A wheel turns on two ball bearings on a fixed spindle. This part holds the outer bearing's inner ring on the spindle and sets the preload. Heights are from that ring's outboard face, positive outward.
- Inner ring: bore 80 mm, outside 87 mm.
- Spindle end at −2.5 mm, a flat ring from 66 to 80 mm diameter. A shim, 1 mm before grinding, lies on it.
- From 7.9 mm behind the spindle's end, pockets 39 mm wide at 90°, 210° and 330° leave solid metal only between them.
- A 64 mm carrier turns inside this part.
- A turning ring gear surrounds it with an 88 mm bore; its teeth begin at 3.1 mm. Planet gears sweep across from 3.7 mm.
- Outward side force on the wheel: 400 N.
- 400 needed a year, running in grease.

The part works as a stepped washer. A 1.5 mm pilot enters the bearing's bore and sits on the shim, and a lip presses the inner ring. The step between these two faces sets the preload together with the shim, so both are turned in one chucking, from hollow bar of quenched and tempered 42CrMo4.

The lip is 86 mm across, just inside the ring's 87 mm, so it cannot touch anything that turns. At 2.5 mm thick it stays 0.6 mm short of the ring gear's teeth. The 65 mm bore leaves 0.5 mm around the carrier.

Planets pass 1.2 mm over the face, so screw heads must be flush: six countersunk M3 on a 73.5 mm circle. They stand in pairs, 20° either side of the middle between pockets, where the thread finds solid metal. The side force adds only 400 / 6 = 67 N to each.

CAD program (CadQuery, mm):

```python
"""Clamp ring. z = 0 is the pilot's end, 1.5 mm inboard of the bearing ring's outboard face; z points outward."""

import math
import cadquery as cq

CLEAR = {3: 3.4, 4: 4.5, 5: 5.5, 6: 6.6}  # ISO 273 clearance holes
MAIN_SLIP = 0.02
MAIN_BEARING = (80, 100, 10)
PLANETS = 3
TOOTH_BREAK = 0.3
PLANET_ANGLES = [90 + 360 * k / PLANETS for k in range(PLANETS)]
CLAMP_D = 86
CLAMP_LIP_T = 2.5
CLAMP_PILOT_L = 1.5
CLAMP_PCD = 73.5
CLAMP_M = 3
CLAMP_SPREAD = 20
CLAMP_BORE, CLAMP_SINK_D = 65, 6.8  # countersink for ISO 10642


def around(radius, angles):
    return [(radius * math.cos(math.radians(a)), radius * math.sin(math.radians(a))) for a in angles]


CLAMP_HOLES = around(CLAMP_PCD / 2, [a + 180 / PLANETS + side * CLAMP_SPREAD for a in PLANET_ANGLES for side in (-1, 1)])  # a pair between each two of the spindle's pockets

JOURNAL_D = MAIN_BEARING[0] - MAIN_SLIP

ring = (
    cq.Workplane("XY")
    .circle(JOURNAL_D / 2)
    .extrude(CLAMP_PILOT_L)
    .faces(">Z")
    .workplane()
    .circle(CLAMP_D / 2)
    .extrude(CLAMP_LIP_T)
    .faces("<Z")
    .edges()
    .chamfer(TOOTH_BREAK)
    .faces(">Z")
    .workplane()
    .hole(CLAMP_BORE)
    .faces(">Z")
    .edges()
    .chamfer(TOOTH_BREAK)
    .faces(">Z")
    .workplane(origin=(0, 0, 0))
    .pushPoints(CLAMP_HOLES)
    .cskHole(CLEAR[CLAMP_M], CLAMP_SINK_D, 90)
)

result = ring
```
